Two cross members join a light multicopter's landing skids to its body and act as the only springs. Taking the body's centre line and the skids' axes as datum, the skids are 40 mm tubes 628 mm to each side. The body rests on the member through two rubber-bushed clamps, 312 mm to each side and 214 mm up; each bush is 25 mm long, lies level and has a 35 mm bore. In a touchdown at 0.5 m/s, each skid pushes up with 1.5 kN, and the member must spring back. It stands on wet grass. The yearly need is 60.

The member works as a spring that bends over its whole length, with the greatest moment from clamp to clamp. With a lever of 628 − 312 = 316 mm, 1.5 kN makes 474 N m. The bushes fix the outside at 35 mm. A 4 mm wall gives 2,719 mm³, so the stress is 174 MPa against a yield of about 240 for 6061-T6. In a harder landing the bow bends for good, and the whole gear is replaced, since bows and skids are welded together.

One tube is bent twice at a radius of 160 mm. The middle stays straight to about 378 mm each side, so both bushes sit on straight tube. The legs then slope down at 51° to the skids, where the bending moment has fallen away, so the softened weld lies in the least loaded place. Each foot is notched at 40.4 mm to fit over its skid. Drain holes of 4 mm, 45 mm up each leg, go through the sides, where bending stress is nil. With the craft upright, they alone would leave about 13 ml of water in each foot, 30 mm deep. So each leg has one more 4 mm hole, in its underside 25 mm up, where bending stress is only about 9 MPa. It leaves about 0.3 ml, 6 mm deep, and the side holes let air in as the water runs out. The gear is anodised after welding.

The model, in CadQuery:

```python
"""Skid bow.

The origin lies on the body's centre line, on the axis of the bow's straight middle, 214 mm above the skids' axes.
x runs across the body and z points up; BOW_Z is the middle's height above the ground.
"""

import cadquery as cq

NOTCH_PLAY = 0.4  # the hole saw is this much larger than the tube that a notch fits
SKID_D = 40
SKID_X = 628
BOW_D, BOW_WALL, BOW_Z, BOW_BEND_X, BOW_R = 35, 4, 234, 455, 160
DRAIN_D = 4
DRAIN_AT = 45
FOOT_DRAIN_AT = 25  # the hole in a leg's underside; both are measured up the leg from the skid's axis
Z = cq.Vector(0, 0, 1)


def bore(points, d):
    """Cutters along y, through the whole tube."""
    return cq.Workplane("XZ").pushPoints([(p.x, p.z) for p in points]).circle(d / 2).extrude(BOW_D, both=True)


def bent_tube(points, d, wall, radius):
    path = cq.Wire.makePolygon(points).fillet(radius)
    return (
        cq.Workplane(cq.Plane(origin=points[0], normal=points[1] - points[0]))
        .circle(d / 2)
        .circle(d / 2 - wall)
        .sweep(path)
    )


def other(v):
    return cq.Vector(-v.x, v.y, v.z)


BOW_FOOT = cq.Vector(SKID_X, 0, SKID_D / 2 - BOW_Z)
BOW_PATH = [other(BOW_FOOT), cq.Vector(-BOW_BEND_X, 0, 0), cq.Vector(BOW_BEND_X, 0, 0), BOW_FOOT]
BOW_DRAINS = [foot + (bend - foot).normalized() * DRAIN_AT for foot, bend in (BOW_PATH[:2], BOW_PATH[:1:-1])]

bow = (
    bent_tube(BOW_PATH, BOW_D, BOW_WALL, BOW_R)
    .cut(bore([BOW_PATH[0], BOW_PATH[-1]], SKID_D + NOTCH_PLAY))
    .cut(bore(BOW_DRAINS, DRAIN_D))
)
for foot, bend in (BOW_PATH[:2], BOW_PATH[:1:-1]):
    leg = (bend - foot).normalized()
    underside = cq.Plane(origin=foot + leg * FOOT_DRAIN_AT, normal=leg * leg.z - Z)
    bow = bow.cut(cq.Workplane(underside).circle(DRAIN_D / 2).extrude(BOW_D))  # through the underside only

result = bow
```
